A plastic cap closes the motor end of a robot's elbow, and 1,000 seals a year are wanted to keep coolant mist and swarf out of that joint. The housing's machined rim is a ring of 138 mm inside and 150 mm outside diameter, with four screw bosses, 14 mm across, centred on a 138 mm circle at 20°, 110°, 200° and 290°. The cap's edge is 3 mm wide and flush with the rim's outside; round each M4 screw a solid stop, 6.5 mm across, reaches 1 mm below that edge and rests on the boss.

The stops set a 1 mm gap, so I take closed-cell foam 1.5 mm thick and let the cap squeeze it by a third. Foam seals under the light pressure that a moulded edge can give, and the stops keep the screws from crushing it.

The ring copies the rim, 150 mm outside and 138 mm inside. Its 6 mm width is twice that of the cap's edge, so a small shift in fitting doesn't open a leak. The screws sit on the ring's inner edge, where a plain ring would be cut open by their holes. Each therefore gets a round ear, 11.8 mm across, which stays on its boss and just inside the outer edge. The 6.5 mm holes fit the stops and leave 2.6 mm of foam round them.

One steel-rule die cuts the whole shape from sheet.

The model, in FreeCAD:

```python
"""Elbow gasket."""

import math
import FreeCAD as App
import Part
from FreeCAD import Vector

CLEARANCE = {3: 3.4, 4: 4.5, 5: 5.5, 6: 6.6, 8: 9, 10: 11, 14: 15.5}
GASKET = 1.5  # foam as cut
STOP_WALL = 1


def polar(radius, angle, centre=(0, 0)):
    return centre[0] + radius * math.cos(math.radians(angle)), centre[1] + radius * math.sin(math.radians(angle))


def ring(circle, count, start=0):
    return [polar(circle / 2, start + 360 * k / count) for k in range(count)]


CENTRE = [(0, 0)]

ELBOW_WALL = 7
ELBOW_DRUM = 76
ELBOW_CAP_SPOTS = ring(2 * ELBOW_DRUM - 14, 4, 20)
ELBOW_CAP_SIZE = 4


def holes_at(spots, d):
    return [Part.makeCylinder(d / 2, GASKET, Vector(u, v, 0)) for u, v in spots]


def stop_holes(spots, size):
    return holes_at(spots, CLEARANCE[size] + 2 * STOP_WALL)


radius = ELBOW_DRUM
wall = ELBOW_WALL

rim = holes_at(CENTRE, 2 * radius - 2)[0].cut(holes_at(CENTRE, 2 * (radius - wall))[0])

sheet = rim.multiFuse(holes_at(ELBOW_CAP_SPOTS, 11.8)).removeSplitter()
result = sheet.cut(stop_holes(ELBOW_CAP_SPOTS, ELBOW_CAP_SIZE)).removeSplitter()
Part.show(result)
```
